- Eight pipetting probes are rinsed in this part, inside and out, between samples. The water comes out of the probes themselves.
- Probes: 1.6 mm in diameter, in one row at 9 mm pitch, lowered vertically. 60 mm of each is bare below an 8 mm nut; the lower 45 mm must be washed.
- Each probe must have its own water, so that samples do not mix.
- Afterwards the part must empty by itself.
- It stands loose in a trough 40 mm wide, 100 mm long and 57 mm deep, with 10 mm corner radii, and lifts out for cleaning. Its top must stay below the trough's rim. The row of probes runs along the trough's middle.
- The trough's drain is on the right of the row.
- Water, sample traces, 70% ethanol; no load.
- One a machine, 300 a year.

Each probe gets a well of its own, 6.5 mm wide and 50 mm deep. At 9 mm pitch that leaves 2.5 mm of wall between wells, and 2.4 mm of water all round a centred probe. The water rises along the outside of the probe and runs over the top into the trough.

The body is a PP bar, 25.4 x 98.6 x 54 mm, sawn, grooved and then bored. PP stands up to the liquids, and eight plain holes do not justify a mould. It stands 3 mm below the rim, with 0.7 mm at each end and 0.3 mm at its corners so that it lifts out.

Only the trough's corner radii keep it in the middle. A bar 19.05 mm wide and 99.6 mm long can slide almost 2.5 mm to either side before its corners meet them, and a probe then lies against the wall of its well. At 25.4 x 98.6 mm the radii keep its middle within 1 mm of the trough's. If it stands askew, an end well can still be 1.7 mm off, which leaves 0.7 mm beside the probe.

With a plain underside it also cuts off the water that runs over on the left from the drain, but for the narrow slits at its ends. Two grooves across its underside, 10 mm wide and 3 mm deep, beyond the end wells, let that water through. The bar covers at most 3.2 mm of the 8 mm drain's width, so over half of the drain stays open.

A 1 mm weep hole drains each well toward the drain side. It is drilled 0.1 mm into the well's floor, since water below the hole stays in the well. A bare hole does not surely empty it: surface tension there can hold 4 x 0.072 N/m / 0.001 m = 288 Pa, or 29 mm of water, so a well can stay over half full. A 0.5 mm stainless wire, about 15 mm long, therefore goes through each hole and down against the outer wall to the trough's floor, to lead the water off. A slight kink holds it in the hole. The program leaves the wires out, and the emptying must be tried with them. From a full well the hole with its wire loses at most 0.6 x 0.589 mm² x 990 mm/s = 0.35 ml/s, and clearly less through friction, since the narrow gap round the wire is 9.5 mm long. The well holds about 1.6 ml and one syringe stroke gives 1 ml, so the water reaches the top only if quick, repeated strokes outrun that loss, which is still to be tested.

CAD program (build123d, mm):

```python
"""Wash insert. It lifts out of the trough. The probes' own flow fills its wells and runs over; then they empty through their weep holes."""

import math
from build123d import *

UP = (0, 0, 1)
RIGHT = (1, 0, 0)
BACK = (0, 1, 0)
CLEARANCE = {3: 3.4, 4: 4.5, 5: 5.5, 6: 6.6, 8: 9}
CAP = "ISO4762"
BUTTON = "ISO7380"
SUNK = "ISO10642"
HEADS = {CAP: {3: 5.5, 4: 7, 5: 8.5, 6: 10, 8: 13}, BUTTON: {3: 5.7, 4: 7.6, 5: 9.5, 6: 10.5}, SUNK: {3: 6.72, 4: 8.96, 5: 11.2, 6: 13.44, 8: 17.92}}


def pair(half, about=0):
    return (about - half, about + half)


def row(pitch, count, about=0):
    return tuple(about + pitch * (k - (count - 1) / 2) for k in range(count))


def facing(way, at, x_dir=None):
    return Location(Plane(at, x_dir or (BACK if way[0] else RIGHT), way))


def seats(way, *xyz):
    xs, ys, zs = (v if isinstance(v, tuple) else (v,) for v in xyz)
    return [facing(way, (x, y, z)) for x in xs for y in ys for z in zs]


HERE = Location()
WELL = 9
CHANNELS = 8
WASH_INSERT = (25.4, 98.6, 53.975)  # the trough's corner radii keep it in the middle
WASH_WELL = (6.5, 50)
WASH_GROOVE, WASH_GROOVE_Y = (10, 3), 42  # they let the water on the left through to the drain
WEEP = 1  # a stainless wire of 0.5 in each hole leads the water off; it is not drawn


def block(x, y, z, mode=Mode.ADD):
    with Locations((min(x), min(y), min(z))):
        Box(*(abs(b - a) for a, b in (x, y, z)), align=Align.MIN, mode=mode)


def rod(d, span, places=(HERE,), mode=Mode.ADD):
    with Locations(*[place * Pos(0, 0, sum(span) / 2) for place in places]):
        Cylinder(d / 2, abs(span[1] - span[0]), mode=mode)


def bore(d, span, places=(HERE,)):
    rod(d, span, places, Mode.SUBTRACT)


def clear(*series, counterbore=0, play=0):
    for s in series:
        bore(CLEARANCE[s.d] + play, (-s.length, 1), s.seats)
        if counterbore:
            bore(math.ceil(HEADS[s.kind][s.d] + 0.5), (0, counterbore), s.seats)
        if s.kind == SUNK:
            r = HEADS[SUNK][s.d] / 2 + 0.5
            with Locations(*[seat * Pos(0, 0, 0.5) for seat in s.seats]):
                Cone(1, r, r - 1, align=(Align.CENTER, Align.CENTER, Align.MAX), mode=Mode.SUBTRACT)


def make_box(size, *holes):
    with BuildPart() as part:
        block(pair(size[0] / 2), pair(size[1] / 2), (0, size[2]))
        clear(*holes)
    return part.part


floor, wells = WASH_INSERT[2] - WASH_WELL[1], row(WELL, CHANNELS)
with BuildPart() as bar:
    add(make_box(WASH_INSERT))
    bore(WASH_WELL[0], (floor, WASH_INSERT[2]), seats(UP, 0, wells, 0))
    bore(WEEP, (0, WASH_INSERT[0]), seats(RIGHT, 0, wells, floor + 0.4 * WEEP))  # just into the wells' floors, so that no water stays below
    for y in pair(WASH_GROOVE_Y):
        block(pair(WASH_INSERT[0] / 2), pair(WASH_GROOVE[0] / 2, y), (0, WASH_GROOVE[1]), Mode.SUBTRACT)

result = bar.part
```
